This block closes the rod end of a hydraulic counterbalance and links its oil to two accumulators. The datum is the rod's axis at the face toward the barrel. The barrel is 76.2 mm outside and 64 mm in bore, and enters with a 75 mm spigot 13 mm long. Four M12 tie rods on a 72 mm square pull it on with 170 kN. The 35 mm rod passes through, and needs a bush 39 × 25 mm, a lip seal 43 × 6 mm and a wiper 45 × 5 mm. The accumulators, 120 mm across with M18 × 1.5 necks, lie beside the barrel. A gauge, a filling valve and a bursting disc each have M10 × 1 threads. Pressure reaches 330 bar. The yearly number is 400.

At 330 bar I want no welds or pipes, so everything is bored and drilled in one S355 block of 244 × 100 × 60 mm. The seats for barrel and bush are bored in one set-up, because the rod would wear a bush that was out of line.

The accumulators set the length. At 101 mm either side of the rod they clear the barrel by 101 − 60 − 38.1 = 2.9 mm. The thickness stacks up along the rod: 13 mm of barrel seat, 25 of bush, a seal groove from 43 to 50, and 5 of wiper.

Oil leaves through two 6 mm holes, 27 mm from the axis, which open between rod and barrel wall. Each meets a 9 mm gallery drilled from the block's end, the tapping size for M10 × 1, so the same hole takes a plug or the bursting disc. An O-ring groove of 79 mm seals round the spigot and leaves 4.7 mm to the tie rod holes.

The part in build123d (millimetres):

```python
"""Manifold."""

import math
from collections import namedtuple
from functools import cache
from build123d import *

FLAT_D = 22
LEAD = 0.6
LEAD_SLOPE = math.tan(math.radians(60))
BARREL_SEAT = 75
BARREL_IN = 13
MANIFOLD_L, MANIFOLD_W, MANIFOLD_H = 60, 100, 244
TIE_PITCH = 72
ACCUMULATOR_Z = 101
GAUGE_Z = 66
ROD_BORE = 35.4
GUIDE_SEAT, ROD_SEAL_GROOVE, WIPER_SEAT = (39, BARREL_IN, BARREL_IN + 25), (43, 43, 50), (45, MANIFOLD_L - 5, MANIFOLD_L)
BARREL_GROOVE = (79, 3.5, 8)
PITCH = {3: 0.5, 4: 0.7, 5: 0.8, 6: 1, 8: 1.25, 10: 1.5, 12: 1.75, 16: 2, 20: 2.5, 24: 3}
CLEARANCE = {3: 3.4, 4: 4.5, 5: 5.5, 6: 6.6, 8: 9, 10: 11, 12: 13.5, 16: 17.5, 24: 26}
FRONT = (1, 0, 0)
LEFT = (0, 1, 0)


def facing(at, way, x=None):
    """A place whose z points along way."""
    z = Vector(way).normalized()
    x = Vector(x or (FRONT if abs(z.X) < 0.9 else LEFT))
    return Plane(Vector(at), x - z * x.dot(z), z).location


def grid_of(place, dx, dy, z=0):
    return [place * Pos(x, y, z) for x in sorted({-dx / 2, dx / 2}) for y in sorted({-dy / 2, dy / 2})]


def outline(corners):
    """A polygon; a third number at a corner is its radius."""
    with BuildSketch() as sketch:
        Polygon(*[c[:2] for c in corners], align=None)
        for radius in sorted({c[2] for c in corners if len(c) > 2}):
            fillet([sketch.vertices().sort_by_distance(c[:2])[0] for c in corners if c[2:] == (radius,)], radius)
    return sketch.sketch


def rounded(width, height, radius):
    return outline([(sx * width / 2, sy * height / 2, radius) for sx, sy in ((1, 1), (-1, 1), (-1, -1), (1, -1))])


def half_section(corners):
    """The (r, z) outline of a piece that is round about z."""
    return Plane.XZ * outline(corners)


def turned(corners, place=Location()):
    with BuildPart() as part:
        revolve(half_section(corners), Axis.Z)
    return place * part.part


def disc(d, z0, z1, place=Location(), bore=0):
    return turned([(bore / 2, z0), (d / 2, z0), (d / 2, z1), (bore / 2, z1)], place)


Drilled = namedtuple("Drilled", "place d depth m pitch thread lead reamed flat", defaults=(0, 0, 0, 0, False, False))  # place: on the face or on a cast flat, z out of the metal
Seat = namedtuple("Seat", "place d height cored wall lead mouth", defaults=(0, False, 0, 0))  # a milled round: floor, diameter, height of metal above it, hole already in it, lead-in and its height


def tapped(places, m, thread, depth=None, pitch=None, lead=0):
    pitch = pitch or PITCH[m]
    return [Drilled(p, round(m - pitch + 0.01, 1), depth or thread + 3 * pitch, m, pitch, thread, lead) for p in places]


def plain(places, d, depth, lead=0, reamed=False):
    return [Drilled(p, d, depth, lead=lead, reamed=reamed) for p in places]


@cache
def drill_shape(d, depth, m, thread, lead):
    mouth = [(m / 2, lead), (m / 2, -thread), (d / 2, -thread)] if m else [(d / 2, lead)]
    return turned([(0, lead), *mouth, (d / 2, -depth), (0, -depth - 0.3 * d)])


def cast_flats(holes):
    """Where a nut or a screw's head bears on a curved skin, the pattern is flattened."""
    flat = turned([(0, 0), (FLAT_D / 2, 0), (FLAT_D / 2 + 6, 1.6), (0, 1.6)])
    return [h.place * flat for group in holes.values() for h in group if h.flat]


def drill(holes):
    """Cuts named groups of holes in the piece that is being built."""
    for flat in cast_flats(holes):
        add(flat, mode=Mode.SUBTRACT)
    add([h.place * drill_shape(h.d, h.depth, h.m, h.thread, h.lead) for group in holes.values() for h in group], mode=Mode.SUBTRACT)


def bore_seat(mouth, d, depth, cored=0, lead=LEAD):
    """A bore that fits, from the face at mouth down, with its lead-in."""
    return Seat(mouth * Pos(0, 0, -depth), d, depth + 1, cored, True, lead, depth)


def mill(seats):
    """Cuts the round seats, and their lead-ins."""
    add([disc(seat.d, 0, seat.height, seat.place) for seat in seats.values() if seat.height], mode=Mode.SUBTRACT)
    for seat in seats.values():
        if seat.lead:
            cone = [(seat.d / 2 + out, seat.mouth + (out - seat.lead) * LEAD_SLOPE) for out in (-0.5, seat.lead + 0.2)]
            add(turned([(0, cone[0][1]), *cone, (0, cone[1][1])], seat.place), mode=Mode.SUBTRACT)


FLIP = Rot(180, 0, 0)


def manifold_holes():
    """The manifold lies on its barrel side: z = 0 is that face, z runs along the rod away from the barrel, and x along the block's length. Oil runs from the barrel through two galleries to the accumulators, the gauge, the filling valve and the bursting disc."""
    ends = [facing((side * MANIFOLD_H / 2, 0, 34), (side, 0, 0)) for side in (1, -1)]
    sides = [facing((side * GAUGE_Z, MANIFOLD_W / 2, 34), LEFT) for side in (1, -1)]
    return {
        "ties": plain(grid_of(FLIP, TIE_PITCH, TIE_PITCH), CLEARANCE[12], MANIFOLD_L + 1),
        "accumulators": tapped(grid_of(FLIP, 2 * ACCUMULATOR_Z, 0), 18, 16, 34, 1.5),
        "feeds": plain(grid_of(FLIP, 54, 0), 6, 34),
        "galleries": tapped(ends, 10, 9, MANIFOLD_H / 2 - 27, 1),
        "gauge": tapped(sides, 10, 12, MANIFOLD_W / 2, 1),
    }


def manifold_seats():
    return {
        "Barrel seat": bore_seat(FLIP, BARREL_SEAT, BARREL_IN),
        "Guide seat": bore_seat(Pos(0, 0, GUIDE_SEAT[1]) * FLIP, GUIDE_SEAT[0], GUIDE_SEAT[2] - GUIDE_SEAT[1]),
        "Rod's way": Seat(Pos(0, 0, MANIFOLD_L + 1) * FLIP, ROD_BORE, MANIFOLD_L + 1 - GUIDE_SEAT[2], 0, True),
        "Wiper seat": bore_seat(Pos(0, 0, MANIFOLD_L), WIPER_SEAT[0], WIPER_SEAT[2] - WIPER_SEAT[1], ROD_BORE),
    }


with BuildPart() as part:
    extrude(rounded(MANIFOLD_H, MANIFOLD_W, 14), MANIFOLD_L)
    mill(manifold_seats())
    add([disc(*BARREL_GROOVE), disc(*ROD_SEAL_GROOVE)], mode=Mode.SUBTRACT)
    drill(manifold_holes())

result = part.part
```
